A track's idler is pushed forward by springs inside a steel box-section arm, 70 x 30 x 3 mm with 5 mm outer corners, and something must close the arm's rear end and take the springs' reaction. Take the arm's square-cut end face and its axis as datum. A tensioning screw lies on the axis: its 22 mm collar bears on this part from inside the arm, its M12 stub reaches 30 mm rearward from the datum, and an M12 nut locks it from behind. The push is 3.2 kN at most, in mud and wet. Plates 30 mm apart flank the arm, and a cross tube begins 15 mm behind the datum, its top 27 mm below the axis. 80 are needed a year.

The part is a lid that works as a thrust plate, so I laser-cut it from S355 and weld it to the arm.

It is 10 mm thick. Across the arm's 24 mm opening the push gives 3,200 x 24 / 4 = 19,200 N mm. Through the hole, 68 - 13 = 55 mm of width remain, a section modulus of 917 mm³, so the average stress is 21 MPa. The thickness also leaves 5 mm to the cross tube, and 20 mm of stub for the nut.

The outline is 28 x 68 mm with 4 mm corners. That is 1 mm inside the arm's edge all round, which leaves a step for the fillet weld and keeps the plate clear of the flanking plates. A normal bead runs over so small a step, so it is ground flush with the arm's sides before the flanking plates go on. The push pulls on this weld: a leg of only 1 mm has a throat of 0.7 mm, which over the outline's 185 mm gives 130 mm² and a stress of 25 MPa. The single 13 mm hole passes the M12 stub and leaves the 22 mm collar a ring to bear on.

CAD program (FreeCAD, mm):

```python
"""Arm end."""

import FreeCAD as App
import Part
from FreeCAD import Vector

BEAM_W = 30
BOX_R = 5
ARM_H = 70
ARM_END_T = 10
TENSION_STUB_M = 12
CLEAR = {3: 3.4, 4: 4.5, 5: 5.5, 6: 6.6, 8: 9, 10: 11, 12: 13, 16: 16.2, 20: 21}


def make_arm_end():
    width = BEAM_W - 2
    height = ARM_H - 2
    end = Part.makeBox(width, height, ARM_END_T, Vector(-width / 2, -height / 2, 0))
    corners = [
        e for e in end.Edges
        if e.BoundBox.ZLength > ARM_END_T / 2
    ]
    end = end.makeFillet(BOX_R - 1, corners)
    hole = Part.makeCylinder(CLEAR[TENSION_STUB_M] / 2, ARM_END_T + 2, Vector(0, 0, -1))
    return end.cut(hole)


result = make_arm_end()
Part.show(result)
```
